Four linear drives in a bench robot each have a NEMA 17 stepper motor with a lead screw. One bracket design is to hold the motor in all four, so 1,200 are needed a year.

- Motor: 42 x 42 mm face, 22 mm centring boss 2 high, four M3 threads on a 31 mm square.
- The screw's axis runs parallel to a flat aluminium surface, 25.5 mm above it. That surface has two M3 threads, 8 mm either side of the axis and 17 in front of the motor's face.
- The lead screw is 8 mm in diameter and turns above those threads. A hex key must reach them with the motor in place.
- Thrust along the screw is up to 110 N, in either direction.
- On one drive the slide passes over those threads. Its 3 mm plate comes within 4.5 mm of the motor's face, at 13 to 16 mm above the surface.
- The brackets sit behind covers in a dry, indoor machine.

A plain angle does this job: one face for the motor, one foot for the surface. I laser-cut it from 3 mm S235 steel, fold it once, drill and countersink two of its holes, and zinc-plate it. At 1,200 a year that needs no special tool.

The thrust acts 24 mm above the middle of the foot's thickness. The weakest section runs through the two foot holes, where 35.2 mm of width remains: 110 x 24 / 53 mm³ = 50 N/mm², against a yield of 235. Gussets are therefore not needed, and they would stand in the way of the slide. The 3 mm motor face leaves that slide 1.5 mm. The heads of cap screws on it would reach 6 mm from the motor's face, though, and the lower two would end 12.75 mm above the surface, only 0.25 under the slide. The fold can err by 0.2 and the boss has 0.15 of play, so they could touch. The two lower motor holes are therefore countersunk at 90° to 6.7 mm, for M3 x 6 countersunk screws that sit flush. The upper two take cap screws.

The bracket is 42 wide, like the motor, and the foot is 24 long. The bend has an inside radius of 3 mm and ends 0.65 mm short of the countersinks.

A 22.3 mm hole centres the motor on its boss. The screw holes are 3.4 mm. The lower two for the motor start 2.3 mm from the bend, and folding would pull them oval. They are therefore laser-cut at 2.5 mm, then drilled to 3.4 and countersunk after folding. The model below shows them finished. Both foot screws lie beside the lead screw, where a key passes it.

The model, in CadQuery:

```python
"""Motor bracket.

The origin is on the screw's axis, at the motor's face. Z runs along the screw
and Y points up from the surface, which lies at Y = -AXIS_H.
"""

import cadquery as cq

YOKE_T = 3
AXIS_H = 25.5
UPPER_HOLES = [(-15.5, 15.5), (15.5, 15.5)]
LOWER_HOLES = [(-15.5, -15.5), (15.5, -15.5)]  # laser-cut at 2.5, finished after folding
FOOT_HOLES = [(-8, 17), (8, 17)]

# L-shaped section of the sheet
bracket = (
    cq.Workplane("YZ")
    .polyline([
        (-AXIS_H, 24),
        (-AXIS_H, 0),
        (21, 0),
        (21, YOKE_T),
        (-AXIS_H + YOKE_T, YOKE_T),
        (-AXIS_H + YOKE_T, 24),
    ])
    .close()
    .extrude(21, both=True)
)

# bent at an inside radius of YOKE_T
bracket = (
    bracket
    .edges(cq.selectors.NearestToPointSelector((0, -AXIS_H, 0)))
    .fillet(2 * YOKE_T)
    .edges(cq.selectors.NearestToPointSelector((0, -AXIS_H + YOKE_T, YOKE_T)))
    .fillet(YOKE_T)
)

# NEMA 17
bracket = (
    bracket
    .copyWorkplane(cq.Workplane("XY"))
    .circle(22.3 / 2)
    .cutBlind(YOKE_T)
    .copyWorkplane(cq.Workplane("XY"))
    .pushPoints(UPPER_HOLES)
    .circle(3.4 / 2)
    .cutBlind(YOKE_T)
    .copyWorkplane(cq.Workplane("XY", origin=(0, 0, YOKE_T)))
    .pushPoints(LOWER_HOLES)
    .cskHole(3.4, 6.7, 90)  # flush screws clear the slide
)

result = (
    bracket
    .copyWorkplane(cq.Workplane("XZ", origin=(0, -AXIS_H, 0)))
    .pushPoints(FOOT_HOLES)
    .circle(3.4 / 2)
    .cutBlind(-AXIS_H)
)
```
